The rear wheels of a 550 kg robot hang on one cross-piece that rocks ±2.5 degrees about a lengthwise pivot, so that all four wheels bear. Datum: the pivot axis, midway along it; x across, y to the rear, z up.

- Wheel brackets bolt on from below at z = -40, each with four M8 screws at x = 182 and 218, y = ±70, mirrored for the other side.
- Each wheel pushes up 1.35 kN at x = ±312.
- Two pivot lugs, 70 mm wide, are welded on top at y = 40 to 60 and -40 to -60.
- Bumpers with M8 studs stand on top at x = ±176.
- The deck's underside is at z = 20; mudguards begin at x = ±256.
- A scanner body hangs through at x = 37 to 87, from y = 72 rearward.
- M8 cap screws in the deck at (-90, 52) and (130, 52) must be reached from below.
- 100 a year.

This is a beam held in the middle and lifted at both ends, with only 60 mm of height for itself, the lugs and the bumpers. One flat plate does it: S235, 480 × 164 × 20 mm, laser-cut, then drilled and tapped in a jig.

Beside the lugs the moment is 1,350 N × 277 mm = 374 N m. The scanner's notch leaves 151 mm of width there, so the stress is 37 MPa. Stiffness matters more: each end gives about 0.6 mm, where a 12 mm plate would give 2.8 mm and let the machine dip.

The brackets' and bumpers' M8 threads go right through the plate, so no nuts are needed. The notch is 60 mm wide and 13 mm deep, which leaves the scanner 5 mm at its sides and 3 mm in front. Two 20 mm holes let a socket key and the 13 mm screw heads through to the deck.

The model, in CadQuery:

```python
"""Rocker."""

import cadquery as cq


def both(v):
    return -v, v


WHEELBASE = 670
HEAD_L = 164
BEAM_X = 200
BEAM_W = 80
BEAM_H = 60
DECK_TOP, DECK_T = 270, 12
BEAM_Z = DECK_TOP - DECK_T - BEAM_H
BRACKET_SCREW_D = 8
BRACKET_SCREWS = [(side + x, y) for side in both(BEAM_X) for x in both(18) for y in both(HEAD_L / 2 - 12)]
FLOOR_SCANNER = (62, 432)
FLOOR_SCANNER_W = 50
ROCKER_Z = 238
ROCKER_Y = WHEELBASE / 2
ROCKER_T = 20
ROCKER_TOP = BEAM_Z + ROCKER_T - ROCKER_Z
BUMPER_STUD = 8
BUMPERS = [(x, 0) for x in both(176)]
TOWER_X, TOWER_Y = -120, 172
TOWER_REAR_SCREWS = [(TOWER_X + x, TOWER_Y + 215 - ROCKER_Y) for x in (30, 250)]

low = ROCKER_TOP - ROCKER_T
scanner_x, scanner_y = FLOOR_SCANNER[0], FLOOR_SCANNER[1] - ROCKER_Y
notch_y = scanner_y - FLOOR_SCANNER_W / 2 - 3

notch = (
    cq.Workplane("XY", origin=(scanner_x, notch_y, low))
    .box(FLOOR_SCANNER_W + 10, HEAD_L - notch_y, ROCKER_T, centered=(True, False, False))
    .edges("|Z").fillet(5)
)

result = (
    cq.Workplane("XY", origin=(0, 0, low))
    .box(2 * BEAM_X + BEAM_W, HEAD_L, ROCKER_T, centered=(True, True, False))
    .edges("|Z").fillet(6)
    .cut(notch)
    .faces(">Z").workplane(origin=(0, 0, ROCKER_TOP))
    .pushPoints(TOWER_REAR_SCREWS).hole(ROCKER_T)  # the way to the tower's rear screws
    .pushPoints(BRACKET_SCREWS).hole(BRACKET_SCREW_D)
    .pushPoints(BUMPERS).hole(BUMPER_STUD)
)
```
